- Carries the motor's magnet track at the end of a hollow rotor shaft, at about 375 rpm.
- All heights from the shaft's shoulder. The shaft above it is 18 mm across and ends at 6.2.
- Magnet track: 52 outside, 46 inside, 2.5 thick; its upper face must lie at 11, true to the shaft.
- A second ring magnet, 22 across, stands on the same axis from 7 to 11. It turns with the joint, not with the shaft, and its field must reach a sensor undisturbed.
- A brake surrounds the shaft: bore 34, top at 6.
- The circuit board's underside is at 13, with solder tails 2 long.
- Load: only the track's weight and the motor's acceleration. Dry, dusty air.
- 60 a year.

Two magnets sit one inside the other, 12 mm apart, with the hub between them, and a steel hub would draw off the field of the inner one. So I turn the hub from 6061 aluminium, which leaves it alone. Turning also keeps track and bore concentric.

The 18.04 mm bore slides on the shaft with a thin gap for adhesive, and the hub's end rests on the shaft's shoulder, which sets the height. A neck 27 mm across passes the brake with 3.5 mm to spare all round.

Above the brake it widens to a 52 mm rim, only 1.3 mm thick, because just 2.5 mm lies between the brake's top and the track's seat at 8.5. That leaves 1.2 mm of air over the brake. A 0.5 mm step, 45.9 mm across, centres the track.

A recess of 24 mm clears the inner magnet by 1 mm all round and by 0.8 mm below. The hub ends at 9, 2 mm under the solder tails.

The model, in CadQuery:

```python
"""Encoder hub 105. Bonded on the rotor shaft against a shoulder. It is of aluminium, so that it leaves the field of the joint's magnet in its recess alone.
Heights here count from the gear's output face, so the shaft's shoulder, the brief's zero, lies at z = 50."""

import cadquery as cq

shaft_d = 20
board_z = 63
end_d, end_z, track_r = 18, 50, 24.5
ENCODER_GAP = 2
TRACK_WIDTH, TRACK_T, TRACK_SEAT, TAIL_ROOM, MAGNET_GAP = 3, 2.5, 1.3, 4, 0.8  # TAIL_ROOM: from the board down to the encoder hub, for solder tails of 2
OUTPUT_MAGNET = 4

neck, rim, seat, top = shaft_d / 2 + 3.5, track_r + TRACK_WIDTH / 2, board_z - ENCODER_GAP - TRACK_T, board_z - TAIL_ROOM
pilot = rim - TRACK_WIDTH - 0.05
encoder_hub_outline = [(neck, end_z), (neck, seat - TRACK_SEAT), (rim, seat - TRACK_SEAT), (rim, seat), (pilot, seat), (pilot, top)]

r, recess, floor = end_d / 2 + 0.02, shaft_d / 2 + 2, board_z - ENCODER_GAP - OUTPUT_MAGNET - MAGNET_GAP
encoder_hub_inside = [(r, end_z), (r, floor), (recess, floor), (recess, top)]

hub = (
    cq.Workplane("XZ")
    .polyline(encoder_hub_outline + encoder_hub_inside[::-1])
    .close()
    .revolve(360, (0, 0), (0, 1))
)

result = hub
```
